This plate is an indoor driverless carrier's floor, 300 a year, under a welded wall frame 382 mm wide. From its centre, y to the rear, pivots at (±236, 175), axes along x, and (0, −325), along y, each bring 4 kN, the side ones also 180 N m about y, through seats 23.7 mm either side, each on two M8 screws 72 mm apart and two 8 mm dowels 44 mm apart; the lift takes M8 at (±160, ±62) and (±140, ±202), pokes 32 mm shaft ends into the plate near (±135, ±135), (−76, 184) and (76, −184), and a camera looks down the middle. Castors sweep 136 mm circles at (±200, −325) and (±236, 350), 175 × 40 mm wheels turn at x ±300, axles 52.5 mm above the plate's top, their gearboxes, 80 × 100 mm at (±236, 0), hang 12.5 mm over it and dip by up to 13 mm, a sounder at (−98, −268) is heard down through it, fittings need twelve M8 and about forty M4 to M6 threads, and the hood is 680 × 944 mm.

The side pivots decide the thickness. Each stands 45 mm outside the wall frame, so 4 kN and the 180 N m together bend the plate with 360 N m. Over only 90 mm of width, 10 mm of plate then sees 240 MPa, which calls for S355. The same 10 mm gives an M8 thread 1.25 diameters, so seats, lift and fittings screw straight into the plate.

It is laser-cut to 642 × 906 mm and drilled from below. Castor wells of 152 mm leave 8 mm round the sweep. The wheel wells run out through the sides, as the tyres reach almost to the plate's edge. A 120 mm opening serves the camera, and 44 mm holes clear the lift's shaft ends.

The dowel holes are reamed to 7.98 mm only after welding, because the heat moves the plate. Cut edges are broken by 0.5 mm.

The model, in CadQuery:

```python
"""Base plate; z = 0 is its underside. All edges of the underside are broken; on top, those of the outline and the openings."""

import math
import cadquery as cq

DOWEL_SEAT = 7.98
EDGE_BREAK = 0.5
HALF_W, HALF_L, BOW_R, CORNER_R = 340, 472, 2500, 65
CORNER_X, BOW_Y = HALF_W - CORNER_R, HALF_L - BOW_R
BOW_ANGLE = math.asin(CORNER_X / (BOW_R - CORNER_R))
CORNER_Y = BOW_Y + (BOW_R - CORNER_R) * math.cos(BOW_ANGLE)


def polar(radius, angle, centre=(0, 0)):
    return centre[0] + radius * math.cos(math.radians(angle)), centre[1] + radius * math.sin(math.radians(angle))


def bolt_circle(diameter, count, start=0, centre=(0, 0)):
    return [polar(diameter / 2, start + 360 * k / count, centre) for k in range(count)]


def pair(x, y):
    return [(-x, y), (x, y)]


def four(x, y):
    return pair(x, -y) + pair(x, y)


BASE_T, BASE_INSET = 10, 19
POST_STUD = 8
POSTS = pair(95, -355) + pair(288, -200) + pair(288, 215)
SILL_SCREWS = four(309, 110) + four(309, 255)
LIGHT_SCREWS = [(185, 436), (300, 417)]
TRACK = 600
ROCKER_X = 236
REAR_CASTOR_Y = 350
CASTOR_Y = 325
FRONT_CASTOR_X = 200
PIVOT_Y = REAR_CASTOR_Y / 2
PIN_BOSS_L = 24
END_PLAY = 0.4
COLLAR_T = 1.5
SEAT_FACE = (PIN_BOSS_L + END_PLAY) / 2 + COLLAR_T
SEAT_T = 20
SEAT_SCREW = 36
SEAT_DOWEL = 22
BUFFER_ARM = 72
GEARBOX_W = 80
GEARBOX_L = 100
CASTOR_WELL = 152
CASTORS = pair(FRONT_CASTOR_X, -CASTOR_Y) + pair(ROCKER_X, REAR_CASTOR_Y)
SEAT_MID = SEAT_FACE + SEAT_T / 2
SEAT_SCREWS, SEAT_DOWELS = ([(x + u, y + v) for x, y in pair(ROCKER_X, PIVOT_Y) for u, v in four(SEAT_MID, along)] + [(u, v - CASTOR_Y) for u, v in four(along, SEAT_MID)]
                            for along in (SEAT_SCREW, SEAT_DOWEL))
BUFFERS = [(x, y + v) for x, y in pair(ROCKER_X, PIVOT_Y) for v in (-BUFFER_ARM, BUFFER_ARM)] + pair(BUFFER_ARM, -CASTOR_Y)
MODULE = 2
GEAR_TEETH = 44
IDLER_TEETH = 147
SCREW_ANGLES = [360 * step / (IDLER_TEETH + GEAR_TEETH) for step in (24, 72, -72, -24)]
SCREWS = [polar(MODULE * (IDLER_TEETH + GEAR_TEETH) / 2, a) for a in SCREW_ANGLES]
LIFT_BASE_SCREWS = four(160, 62) + four(140, 202)
COLUMNS = [(-76, 184), (76, -184)]
UNITS = {"Power terminal": (60, 40), "Charge relay": (50, 40), "Brake resistor": (80, 24), "Antenna": (24, 20)}  # length, width
ON_BASE = {"Power terminal": [(120, 400, 0)], "Charge relay": [(-122, 400, 0)], "Brake resistor": [(-285, 148, 90), (285, 148, 90)], "Antenna": [(-112, -430, 180), (112, -430, 180)]}
BATTERY_Y = 306
BATTERY_SCREWS = four(149, 61)
SCANNER_Y = 422
STOOL_SCREWS = pair(72, 0)
CHARGER_SCREWS = pair(30, 390)
SPEAKER_AT, SPEAKER_SCREWS = (-98, -268), four(23, 23)


def around(centres, pattern):
    return [(x + u, y + v) for x, y in centres for u, v in pattern]


def plan(inset):
    """The hood's outline in plan, inset from its lower rim."""
    corner, bow, side = CORNER_R - inset, BOW_R - inset, HALF_W - inset
    x, y = bow * math.sin(BOW_ANGLE), BOW_Y + bow * math.cos(BOW_ANGLE)
    mid_x, mid_y = polar(corner, 45 - math.degrees(BOW_ANGLE) / 2, (CORNER_X, CORNER_Y))
    return (
        cq.Workplane("XY")
        .moveTo(side, -CORNER_Y)
        .lineTo(side, CORNER_Y)
        .threePointArc((mid_x, mid_y), (x, y))
        .threePointArc((0, BOW_Y + bow), (-x, y))
        .threePointArc((-mid_x, mid_y), (-side, CORNER_Y))
        .lineTo(-side, -CORNER_Y)
        .threePointArc((-mid_x, -mid_y), (-x, -y))
        .threePointArc((0, -BOW_Y - bow), (x, -y))
        .threePointArc((mid_x, -mid_y), (side, -CORNER_Y))
        .close()
    )


def unit_screws(name):
    length, width = UNITS[name]
    return [(s * (length / 2 + 6), s * (width / 2 - 7)) for s in (1, -1)]


def carried(place, pattern):
    """A pattern of holes as it lies in plan once its piece is placed."""
    return [(place * cq.Location(cq.Vector(*p))).toTuple()[0][:2] for p in pattern]


BASE_UNIT_SCREWS = [p for name, spots in ON_BASE.items() for x, y, a in spots
                    for p in carried(cq.Location((x, y, 0), (0, 0, 1), a), unit_screws(name))]
BASE_OPENINGS = [(CASTORS, CASTOR_WELL), ([(0, 0)], 120), (SCREWS + COLUMNS, 44)]  # the camera sees the floor through the middle one
BASE_HOLES = [
    ([SPEAKER_AT] + bolt_circle(34, 6, 0, SPEAKER_AT), 9),
    (SEAT_SCREWS + LIFT_BASE_SCREWS + BUFFERS, 8),
    (SEAT_DOWELS, DOWEL_SEAT),
    (POSTS, POST_STUD),
    (around([(0, BATTERY_Y)], BATTERY_SCREWS), 6),
    (SILL_SCREWS + CHARGER_SCREWS + around([(0, -SCANNER_Y), (0, SCANNER_Y)], STOOL_SCREWS), 5),
    ([p for x, y in LIGHT_SCREWS for p in four(x, y)] + around([SPEAKER_AT], SPEAKER_SCREWS) + BASE_UNIT_SCREWS, 4),
]


def wells(places, length, width):
    return cq.Workplane("XY").pushPoints(places).rect(length, width).extrude(BASE_T).edges("|Z").fillet(8)


def base_plate_blank():
    plate = plan(BASE_INSET).extrude(BASE_T)
    # wells for the wheels and their gearboxes
    plate = plate.cut(wells(pair(TRACK / 2 + 24, 0), 100, 164))
    plate = plate.cut(wells(pair(ROCKER_X + 10, 0), GEARBOX_W + 26, GEARBOX_L + 6))
    tools = cq.Workplane("XY")
    for places, diameter in BASE_OPENINGS + BASE_HOLES:
        plate = plate.cut(tools.pushPoints(places).circle(diameter / 2).extrude(BASE_T, combine=False).combine())
    return plate


drilled = max(diameter for _, diameter in BASE_HOLES)
result = (
    base_plate_blank()
    .edges("<Z or >Z")
    .filter(lambda edge: edge.Center().z < BASE_T / 2 or not edge.IsClosed() or edge.radius() > drilled)
    .chamfer(EDGE_BREAK)
)
```
